Behind the lockers of a delivery robot runs a cable duct that technicians open for service. It needs a cover; 300 a year.

Datum: centre line on the floor, z up. The cover fills the gap between two side skins, whose edges are at x = ±140.5, from the skirt at z = 275 to the head at z = 1,035. It lies on two uprights with M4 threads at x = ±132, z = 323, 627, 691 and 995. Its outer face should be flush with the skins, 1.5 mm outside the uprights. The bumper below leads the skins by only 6 mm, so nothing may stand out more than 1 mm.

A 40 mm fan with a 38 mm mouth moves air between head and duct, and that air must be able to enter and leave. The cover is wiped, and carries no load but a leaning hand.

Being flush settles the thickness: 1.5 mm sheet, like the skins beside it. I use 5052-H32, laser cut and powder coated white. There are no folds, since the uprights back both long edges.

The panel is 279 x 759 mm. That leaves a 1 mm gap to each skin and 0.5 mm at top and bottom, enough to lift it off without scraping paint. Eight holes of 5.5 mm for the M4 screws let it be centred in that gap; the screws have flat heads 1 mm high.

Two banks of vents, at z = 360 and 940, let air in low and out high. Each has 20 slots of 30 x 4 mm, about 2,300 mm² in all, twice the fan's mouth of 1,130 mm². Either bank alone can therefore pass the fan's air. The slots are narrow enough to keep fingers out, and they are cut in the same run as the outline.

CAD program (CadQuery, mm):

```python
"""Rear panel."""

import cadquery as cq

SHEET = 1.5
SIDES = (-1, 1)
CLEAR = {3: 3.4, 4: 4.5, 5: 5.5, 6: 6.6, 8: 9, 10: 11}
DECK_Z = 293
TIER_H = 364
MID_T = 4
TIERS = (DECK_Z, DECK_Z + TIER_H + MID_T)
WAIST_Z = TIERS[1] - MID_T / 2
HEAD_Z = 1035
SKIRT_TOP = 275
SEAM = 0.5
REAR_BAR_X = 140
REAR_SCREW_X = 8
REAR_SCREW_Z = (30, TIER_H - 30)
STRIP_H = 28
SKIN_Z = ((SKIRT_TOP + SEAM, WAIST_Z - STRIP_H / 2 - SEAM), (WAIST_Z + STRIP_H / 2 + SEAM, HEAD_Z - SEAM))
VENT_GRID, VENT_SLOT, VENT_Z = (5, 4), (30, 4), (360, 940)

PANEL_SCREWS = [(s * (REAR_BAR_X - REAR_SCREW_X), z + h) for z in TIERS for h in REAR_SCREW_Z for s in SIDES]

z0, z1 = SKIN_Z[0][0], SKIN_Z[1][1]
part = (
    cq.Workplane("XZ")
    .center(0, (z0 + z1) / 2)
    .rect(2 * (REAR_BAR_X - SEAM), z1 - z0)
    .extrude(SHEET)
    .edges("|Y")
    .fillet(1)
)
part = part.cut(cq.Workplane("XZ").pushPoints(PANEL_SCREWS).circle(CLEAR[5] / 2).extrude(SHEET))
for z in VENT_Z:
    vents = (
        cq.Workplane("XZ", origin=(0, 0, z))
        .rarray(VENT_SLOT[0] + 8, 3 * VENT_SLOT[1], *VENT_GRID)
        .slot2D(*VENT_SLOT)
        .extrude(SHEET)
    )
    part = part.cut(vents)

result = part
```
